The rear ball bearing of a servo motor fixes the shaft lengthwise. Something must keep its outer ring in the seat when the machine pulls the shaft forward with 68 N.

Datum: bearing axis, at the front face of the outer ring. The bearing is 26 mm across and has a seal inside radius 11 mm that must not be touched. A 13 mm shaft turns through the middle. The aluminium seat round the bearing lies 0.05 mm behind the datum and has three M2.5 threads on a 17 mm radius, at 90, 210 and 330 degrees. The part sits in a round recess of 47 mm and may be 3 mm thick; screw heads may stand higher. It is enclosed, at up to about 95 °C, with some damp possible before assembly. Quantity: 50,000 a year.

A flat plate does this job, so it is stamped in one piece from DC01 and zinc plated against damp.

The 23 mm hole is 1 mm wider than the seal, and overlaps the outer ring by 1.5 mm when centred. The screw holes let the plate shift by 0.2 mm, so the edge of a 22 mm hole, only as wide as the seal, could lie 0.2 mm over it. With 23 mm the edge stays 0.3 mm clear of the seal at full shift, and still overlaps the outer ring by 1.3 mm. Because that ring stands 0.05 mm proud, the plate bears on it before it meets the seat.

Three screws suggest a triangle. Its sides touch a 29 mm circle, so they cover the whole bearing, and its corners reach out only where there is a screw. Rounded to 7.5 mm, they end 21.5 mm from the axis, 2 mm inside the recess.

The thickness is 1.52 mm. Each corner takes 68 / 3 = 23 N at 5 mm from its screw. Across the screw hole about 11 mm of width is left, so the pull adds 23 x 5 / 4.2 = 27 MPa. The holes are 2.9 mm for M2.5, so the plate can settle to the threads.

The part in FreeCAD (millimetres):

```python
"""Bearing retainer. Clamps the rear bearing's outer ring."""

import math

import FreeCAD as App
import Part
from FreeCAD import Vector

CLEARANCE = {2.5: 2.9, 3: 3.4}
RETAINER = (23, 29, 1.52)  # bore, the circle inside its three sides, thickness
RETAINER_CORNER_R = 7.5
RETAINER_SCREW_R = 17


def polar(radius, angle):
    return radius * math.cos(math.radians(angle)), radius * math.sin(math.radians(angle))


RETAINER_ANGLES = (90, 210, 330)
RETAINER_SCREWS = [polar(RETAINER_SCREW_R, a) for a in RETAINER_ANGLES]

RETAINER_CORNERS = [Vector(*polar(RETAINER[1], a), 0) for a in RETAINER_ANGLES]

bore, _, thickness = RETAINER
outline = Part.makePolygon(RETAINER_CORNERS + RETAINER_CORNERS[:1])
retainer = Part.Face(outline).extrude(Vector(0, 0, thickness))
upright = [e for e in retainer.Edges if e.BoundBox.ZLength > thickness / 2]
retainer = retainer.makeFillet(RETAINER_CORNER_R, upright)

holes = [Part.makeCylinder(bore / 2, thickness + 2, Vector(0, 0, -1))]
for x, y in RETAINER_SCREWS:
    holes.append(Part.makeCylinder(CLEARANCE[2.5] / 2, thickness + 2, Vector(x, y, -1)))

result = retainer.cut(holes)
Part.show(result)
```
